Please design the running surface for the drive wheels of an indoor robot: two a robot, 800 a year.

The hub is aluminium, 112 mm in diameter and 32 wide. Round the middle of its rim runs a groove 5 wide and 8 deep. Twelve 5 mm holes pass through the hub parallel to the axle, on a radius of 51.5, and cut through that groove. The rim is blasted and primed. The finished wheel must measure 125 mm across, since that sets the height of the axle.

Each wheel carries 360 N standing, 443 N over a bump and up to 690 N for a moment at the top of a ramp. The motor can put 20 N m through it for a moment. The robot often turns on the spot, on vinyl floors that are wet with disinfectant, and must not mark them.

Grip, wear and a firm hold on the hub decide this part. TPU is moulded straight on to the primed rim, with the hub as an insert, so there is no separate tyre to creep or come off.

The bond does not have to carry the torque alone. The material fills the groove and runs from there into the twelve holes. These pegs are sheared at 24 places: 20 N m / 51.5 mm = 388 N on 471 mm², or 0.8 MPa.

The tread is 6.5 mm thick in the middle and about 5.5 where its rounded edges begin. This crown keeps the contact near the wheel's middle, so the tread scrubs less when the robot turns on the spot. The outer edges are rounded by 3 mm. At 30 mm wide it stops 1 mm short of each hub face, so its edges stand back from the widest part of the wheel.

The model, in FreeCAD:

```python
"""Wheel tread. Moulded on to the blasted and primed rim, and through the hub's holes."""

from math import atan2, cos, degrees, radians, sin, sqrt

import FreeCAD as App
import Part
from FreeCAD import Vector

WHEEL_D = 125
WHEEL_W = 32
HUB_D = 112
TREAD_KEY_W, TREAD_KEY, TREAD_PEGS, TREAD_PEG_D, TREAD_PEG_R = 5, 8, 12, 5, 51.5


def polar(r, angle):
    return r * cos(radians(angle)), r * sin(radians(angle))


def ring(r, count, start=0):
    return [polar(r, start + 360 * i / count) for i in range(count)]


TREAD_PEG_SPOTS = ring(TREAD_PEG_R, TREAD_PEGS, 180 / TREAD_PEGS)

half, r = WHEEL_W / 2 - 1, WHEEL_D / 2

# The crown drops 1.5 at its sides, and its corners are rounded by 3
crown_r = (half**2 + 1.5**2) / (2 * 1.5)
crown_x = r - crown_r
fillet_r = 3
fillet_z = half - fillet_r
fillet_dx = sqrt((crown_r - fillet_r) ** 2 - fillet_z**2)
fillet_x = crown_x + fillet_dx
angle = degrees(atan2(fillet_z, fillet_dx))
end_x, end_z = polar(crown_r, angle)
end_x += crown_x
mid_x, mid_z = polar(fillet_r, (angle + 90) / 2)
mid_x += fillet_x
mid_z += fillet_z

hub_r = HUB_D / 2
key_r = hub_r - TREAD_KEY
key_z = TREAD_KEY_W / 2

sides = Part.makePolygon([
    Vector(fillet_x, 0, half),
    Vector(hub_r, 0, half),
    Vector(hub_r, 0, key_z),
    Vector(key_r, 0, key_z),
    Vector(key_r, 0, -key_z),
    Vector(hub_r, 0, -key_z),
    Vector(hub_r, 0, -half),
    Vector(fillet_x, 0, -half),
])
arcs = [
    Part.Arc(Vector(fillet_x, 0, -half), Vector(mid_x, 0, -mid_z), Vector(end_x, 0, -end_z)),
    Part.Arc(Vector(end_x, 0, -end_z), Vector(r, 0, 0), Vector(end_x, 0, end_z)),
    Part.Arc(Vector(end_x, 0, end_z), Vector(mid_x, 0, mid_z), Vector(fillet_x, 0, half)),
]
profile = Part.Face(Part.Wire(sides.Edges + [a.toShape() for a in arcs]))
tread = profile.revolve(Vector(0, 0, 0), Vector(0, 0, 1), 360)

pegs = [
    Part.makeCylinder(TREAD_PEG_D / 2, WHEEL_W, Vector(x, y, -WHEEL_W / 2))
    for x, y in TREAD_PEG_SPOTS
]

result = tread.multiFuse(pegs)
Part.show(result)
```
